- Carries four wheels of a rail vehicle and holds its four cross walls in line.
- Datum: x from the plate's middle, to the right as seen from outside; z above rail level.
- Wheel housings: 76 mm spigots at x ±275.4 and ±427.8, z 110; four M8 screws each on a 94 circle.
- Shaft bearing cap: 56 mm spigot at x 0, z 156; four M6 on a 69 circle.
- Walls, 12.7 thick, at x ±297.35 and ±428.1: tenon from z 159 to 178, 12 long, and an M8 screw at z 188.
- Floor top at z 39.8, hood underside at z 200.1; both are screwed to the plate's edges.
- Chain tensioners, clamped by M8: z 65.8 to 109.8 at x ±175, z 139.5 to 170.5 at x ±351.6.
- From below: guide rollers, 40 across, on M8 studs at x ±295, z 42; an obstacle sensor, 82 wide, on two M5 at x ±32, z 56.
- Floor cleats: M8 at x ±368, z 58.5. Hood's corner stays: M8 at x ±484, z 67. Tow eye: M10 at x 0, z 82.
- Brackets: M5 at x -40, 40 and 137.1, z 76.5 and 108.5. Stop station: M4 at x -114, z 66 and 176. Radio: M4 at x 125, z 93 and 157.
- Cables: over the plate at x ±132, in notches 50 wide down to z 186, each with a tie hole at z 176.
- The same plate serves both sides of the vehicle, so each side leaves some threads empty.
- Load: up to 3.8 kN on one wheel, 35 mm outside the mounting face.
- Dry store; 300 a year. The machining table takes loose plates only.

The frame cannot be machined once assembled, so this plate has to set the alignment by itself. It is S355, 12.7 mm thick, laser cut to outline and then milled.

One wheel bends it with 3.8 kN × 41.4 mm = 157 N m at mid-thickness. The thickness also leaves room for threads in the edges, where floor and hood are screwed on.

The mortises are 13.0 x 19.15 mm. That gives the tenons 0.3 mm of play across the wall and only 0.15 mm in height, the direction that keeps the wall bores level. A cutter leaves round corners, so 6.4 mm reliefs let the square tenon seat. Between an outer wheel bore and the mortise above it 10.9 mm of steel remains.

Tensioner slots are 9 mm wide and vertical, so a chain is set by sliding one screw.

CAD program (build123d, mm):

```python
"""Side plate, drawn flat: x is the brief's x, y is its height z above the rail, and the outer face is z = 0 with the steel below it."""

import math
from build123d import *

LENGTH = 1100
WIDTH = 980
HOOD_TOP = 202
SKIN = 1.9
SEAM = 1
RECESS_X = 132
STAY_AT = (484, 67)
LANE_X = (-427.8, -275.4, 275.4, 427.8)  # a pair is 12 chain pitches apart, and an inner wheel 22 from the lane shaft
LANE_Z, LANE_OUT = 110, 489
AISLE_OUT = 552
CARTRIDGE_D = 76
CARTRIDGE_SEAT = 59
CARTRIDGE_PCD = 94
PLATE, FLOOR_T, CARRIER_T = 12.7, 4.76, 19.05
FRAME_BOTTOM, FRAME_TOP = 35, HOOD_TOP - SKIN
FLOOR_TOP = FRAME_BOTTOM + FLOOR_T
SIDE_HALF, SIDE_OUT = 495, LANE_OUT - CARTRIDGE_SEAT
CARRIER_OUT = AISLE_OUT - CARTRIDGE_SEAT
CARRIER_IN = CARRIER_OUT - CARRIER_T
GUIDE_HIGH = 40
RAIL_SEAT = 0.5
END_OUT = CARRIER_IN - GUIDE_HIGH + RAIL_SEAT
INNER_IN = 291
INNER_OUT = INNER_IN + PLATE
TENON_Z = (159, 178)
TENON_PLAY = (0.3, 0.15)
RELIEF = 6.4
ARM_SCREW_Z = 188
STRUT_AT = (324, 189)
FLOOR_SCREW_X = (100, 230, 445)
CLEAT_AT = (368, 58.5)
REAR_TOW_Z = 82
FLOOR_HALF = CARRIER_IN - 10
FACE_NOTCH = 186
TIE_DROP = 10
FACE_SCREW_X = (-380, -220, -70, 70, 220, 380)
CORNER_SCREW_X = (LENGTH - WIDTH) / 2 + SIDE_OUT - PLATE / 2  # on the corner's diagonal
ROLLER_X = 295
ROLLER_Z = 42
ROLLER_D = 40
CHAIN_PITCH = 12.7
CHAIN_HIGH = 11.8
TEETH = 16
SPROCKET_R = CHAIN_PITCH / 2 / math.sin(math.pi / TEETH)
LANE_SHAFT_Z = 156
CAP_D = 56
CAP_PCD = 69
SLIPPER_D = 44
SLIPPER_PLAY = 0.2
LANE_SLIPPER = (175, 44)
PAIR_SLIPPER = (sum(LANE_X[2:]) / 2, -31)
BUSH_RECESS = (66, 1.5)
BUSH_BEND = 2
STUD_RECESS = 2.5
FOOT_L = 14
SCANNER = (82, 21, 51)  # the obstacle sensor under each long face
SCANNER_SCREWS = 64
STATION_AT = (-114, 121)
STATION = (96, 96, 43)
RADIO_AT = (125, 125)
RADIO = (70, 50, 54)
PLUG_W = 22
PLUG_SCREW_Z = (72, 113)
PLUG_BRACKET_X, PROP_X = RECESS_X - PLUG_W / 2 - SKIN, 58
PITCH = {3: 0.5, 4: 0.7, 5: 0.8, 6: 1, 8: 1.25, 10: 1.5, 12: 1.75}
CLEAR = {3: 3.4, 4: 4.5, 5: 5.5, 6: 6.6, 8: 9, 10: 11, 12: 13.5}
CORE = {3: 2.5, 4: 3.3, 5: 4.2, 6: 5, 8: 6.8, 10: 8.5, 12: 10.2}
LEAD = 0.5  # lead-in chamfer
DOWN = (Align.CENTER, Align.CENTER, Align.MAX)


def frame(z_dir, x_dir, origin=(0, 0, 0)):
    return Plane(origin, x_dir, z_dir).location


def grid(across, along, at=(0, 0)):
    return [(at[0] + i * across / 2, at[1] + j * along / 2) for i in ((-1, 1) if across else (0,)) for j in ((-1, 1) if along else (0,))]


def ring(diameter, count, start=0, at=(0, 0)):
    turns = [math.radians(start + 360 * k / count) for k in range(count)]
    return [(at[0] + diameter / 2 * math.cos(a), at[1] + diameter / 2 * math.sin(a)) for a in turns]


def mirrored(values):
    return [side * value for side in (-1, 1) for value in values]


def both_sides(right):
    """A symmetric outline from its right half, listed upward."""
    return right + [(-x, y) for x, y in reversed(right)]


def holes(places, d, depth=None, lead=0):
    with Locations(*places):
        Hole(d / 2, depth)
        if lead:
            Cone(d / 2, d / 2 + lead, lead, align=DOWN, mode=Mode.SUBTRACT)


def bored(places, d, depth, bore, deep):
    """Counterbored holes that run down from their places."""
    with Locations(*places):
        Cylinder(d / 2, depth, align=DOWN, mode=Mode.SUBTRACT)
        Cylinder(bore / 2, deep, align=DOWN, mode=Mode.SUBTRACT)


def tap_drill_depth(m, depth):
    return depth + 3 * PITCH[m]


def tapped(places, m, depth):
    """Blind threads that run down from their places."""
    bored(places, CORE[m], tap_drill_depth(m, depth), m, depth)


def at_height(points, z):
    return [(x, y, z) for x, y in points]


END_MID = END_OUT - PLATE / 2
INNER_MID = INNER_OUT - PLATE / 2


def slipper_slot(slipper, start, end):
    """Place, height and length of a slipper's slot. At that height it touches a new chain between these two sprockets from outside."""
    (x, travel), rise = slipper, (end[1] - start[1]) / (end[0] - start[0])
    off = SPROCKET_R + (CHAIN_HIGH + SLIPPER_D) / 2 * math.hypot(1, rise) + SLIPPER_PLAY / 2
    return x, start[1] + rise * (x - start[0]) - math.copysign(off, travel), travel


def slotted(slots, mode=Mode.SUBTRACT):
    for x, z, travel in slots:
        with Locations((x, z + travel / 2)):
            SlotCenterToCenter(abs(travel), CLEAR[8], rotation=90, mode=mode)


SLIPPER_SLOTS = [(side * x, z, travel) for side in (-1, 1) for x, z, travel in (
    slipper_slot(LANE_SLIPPER, (0, LANE_SHAFT_Z), (LANE_X[2], LANE_Z)), slipper_slot(PAIR_SLIPPER, (LANE_X[2], LANE_Z), (LANE_X[3], LANE_Z)))]
STAYS, CLEATS, STRUTS = [grid(2 * x, 0, (0, z)) for x, z in (STAY_AT, CLEAT_AT, STRUT_AT)]
CAP_SCREWS = ring(CAP_PCD, 4, 45)
CARTRIDGE_SCREWS = ring(CARTRIDGE_PCD, 4, 45)
PLUG_BRACKET_Z = sum(PLUG_SCREW_Z) / 2
BRACKETS = [(PLUG_BRACKET_X, 1), (-PROP_X, 1), (PROP_X, -1)]  # place of the leg, and the way the foot points
BRACKET_SCREWS = [grid(0, 32, (x + 18 * way, PLUG_BRACKET_Z)) for x, way in BRACKETS]
BOX_SCREWS = [p for at, size in ((STATION_AT, STATION), (RADIO_AT, RADIO)) for p in grid(0, size[1] + FOOT_L, at)]
MORTISES, ARM_SCREWS = [[(x, z) for x in mirrored((INNER_MID, END_MID))] for z in (sum(TENON_Z) / 2, ARM_SCREW_Z)]
MORTISE = (PLATE + TENON_PLAY[0], TENON_Z[1] - TENON_Z[0] + TENON_PLAY[1])
EDGE_THREAD = {5: 12, 6: 14, 8: 15}


def on_edge(xs, y, thick):
    """Places on the top or bottom edge of a plate."""
    return [frame((0, 1 if y > LANE_Z else -1, 0), (1, 0, 0), (x, y, -thick / 2)) for x in xs]


ROLLER_SEATS = on_edge(mirrored([ROLLER_X]), ROLLER_Z, PLATE)


def side_plate_outline():
    with BuildSketch(mode=Mode.PRIVATE) as plate:
        foot = FLOOR_HALF + SEAM
        Polygon(*both_sides([(foot, FLOOR_TOP), (foot, FRAME_BOTTOM), (SIDE_HALF, FRAME_BOTTOM), (SIDE_HALF, FRAME_TOP - 15), (SIDE_HALF - 6, FRAME_TOP)]), align=None)
        with Locations((0, FRAME_BOTTOM)):
            Rectangle(SCANNER[0] + 2, 2 * SCANNER[1], mode=Mode.SUBTRACT)
        with Locations(*grid(2 * ROLLER_X, 0)):
            Rectangle(ROLLER_D + 6, 2 * ROLLER_Z, mode=Mode.SUBTRACT)
        with Locations(*grid(2 * RECESS_X, 0, (0, FRAME_TOP))):
            RectangleRounded(50, 2 * (FRAME_TOP - FACE_NOTCH), 8, mode=Mode.SUBTRACT)
        slotted(SLIPPER_SLOTS)
    return plate.sketch


def side_plate_holes():
    return dict(
        seats=[([(x, LANE_Z) for x in LANE_X], CARTRIDGE_D), ([(0, LANE_SHAFT_Z)], CAP_D)],
        clear=[([(x + u, LANE_Z + v) for x in LANE_X for u, v in CARTRIDGE_SCREWS] + CLEATS + ARM_SCREWS, 8), (grid(2 * RECESS_X, 0, (0, FACE_NOTCH - TIE_DROP)), 6)],
        threads=[([(0, REAR_TOW_Z)], 10), (STAYS, 8), ([(u, LANE_SHAFT_Z + v) for u, v in CAP_SCREWS], 6), (sum(BRACKET_SCREWS, []), 5), (BOX_SCREWS, 4)],
        edge=[(on_edge([*FACE_SCREW_X, -CORNER_SCREW_X, CORNER_SCREW_X], FRAME_TOP, PLATE), 5), (ROLLER_SEATS, 8), (on_edge(mirrored(FLOOR_SCREW_X), FLOOR_TOP, PLATE), 6),
              (on_edge((-SCANNER_SCREWS / 2, SCANNER_SCREWS / 2), FRAME_BOTTOM + SCANNER[1], PLATE), 5)])


def machined_plate(outline, thick, seats=(), bushes=(), recesses=(), clear=(), sunk=(), dowels=(), threads=(), edge=()):
    with BuildPart(mode=Mode.PRIVATE) as plate:
        extrude(outline, amount=thick, dir=(0, 0, -1))
        for places, d in (*seats, *dowels):
            holes(places, d, thick, LEAD)
        for places, d in bushes:
            holes(places, *BUSH_RECESS)
            holes(at_height(places, -BUSH_RECESS[1]), d, thick, BUSH_BEND)
        for places, d in recesses:
            holes(places, d, STUD_RECESS, LEAD)
        for places, m in clear:
            holes(places, CLEAR[m])
        for places, m, sink in sunk:
            bored(places, CLEAR[m], thick, *sink)
        for places, m, *_ in threads:
            holes(places, m)
        for places, m in edge:
            tapped(places, m, EDGE_THREAD[m])
    return plate.part


with BuildPart() as plate:
    add(machined_plate(side_plate_outline(), PLATE, **side_plate_holes()))
    with BuildSketch(), Locations(*MORTISES):
        Rectangle(*MORTISE)
        with Locations(*grid(MORTISE[0], MORTISE[1] - RELIEF)):
            Circle(RELIEF / 2)
    extrude(amount=-PLATE, mode=Mode.SUBTRACT)

result = plate.part
```
